This plate closes one long side of a small grain mill's frame and ties its two end blocks together. Measure x from mid-length and z up from the board. The blocks' outer faces are at x ±76.5 and they are 50 mm high. Each has two M4 threads in its edge, at x ±70.5, z 8 and 42. The plate must hold the blocks' spacing within about 0.1 mm, since the rollers between them have only 0.4 mm of end float.

An M5 lock screw passes through at x ±70.5, z 22, and its locknut, 4.7 mm high, tightens against the plate. Only 8.8 mm lies between the block's edge and the screw's neck, for plate, nut and room to slacken. The hopper's feet, 1.2 mm thick, stand on the top edge and press with up to 300 N. Grain dust, damp air. 2,000 a year.

The screws do the locating, so the four M4 holes are only 4.1 mm across and are drilled in a jig after the outline is laser-cut. Ordinary 4.5 mm clearance holes would let each screw shift by 0.25 mm either way, too much against 0.4 mm of float.

The lock screws are guided by their threads in the blocks, so their two holes are an easy 5.5 mm.

The sheet is 5052-H32 aluminium, which does not rust in damp air, 1.52 mm thick. With the 4.7 mm nut it leaves 2.6 mm for slackening. A foot that bears on even 5 mm of the edge at 300 N presses with 300/(5 × 1.2) = 50 MPa, which the alloy takes.

The plate is 153 × 50 mm, flush with the blocks, with 1 mm corner radii. It is tumbled to take off the burrs.

The model, in FreeCAD:

```python
"""Front plate, lying flat: the brief's z runs along y here, and the face against the blocks is at z = 0."""

import FreeCAD as App
import Part
from FreeCAD import Vector

CLEAR = {3: 3.4, 5: 5.5, 8: 8.4}
BLOCK_H = 50
BLOCK_T = 12
INNER_X = 64.5  # inner faces of the blocks
SCREW_X = INNER_X + BLOCK_T / 2
PLATE_T, PLATE_R = 1.52, 1
PLATE_SCREW_Z = (8, 42)
PLATE_HOLE = 4.1  # drilled close, so that the screws space the blocks within 0.1 and keep their bores in line
AXIS_Z = 22
LOCK_M = 5
PLATE_HOLES = [(s * SCREW_X, z) for s in (-1, 1) for z in PLATE_SCREW_Z]


def make_holes(points, diameter):
    return [Part.makeCylinder(diameter / 2, PLATE_T, Vector(x, y, 0)) for x, y in points]


def make_back_plate():  # the front plate without the lock screw holes
    half_x = INNER_X + BLOCK_T
    plate = Part.makeBox(2 * half_x, BLOCK_H, PLATE_T, Vector(-half_x, 0, 0))
    corners = [e for e in plate.Edges if abs(e.tangentAt(e.FirstParameter).z) > 0.99]
    return plate.makeFillet(PLATE_R, corners).cut(make_holes(PLATE_HOLES, PLATE_HOLE))


lock_holes = make_holes([(-SCREW_X, AXIS_Z), (SCREW_X, AXIS_Z)], CLEAR[LOCK_M])

result = make_back_plate().cut(lock_holes)
Part.show(result)
```
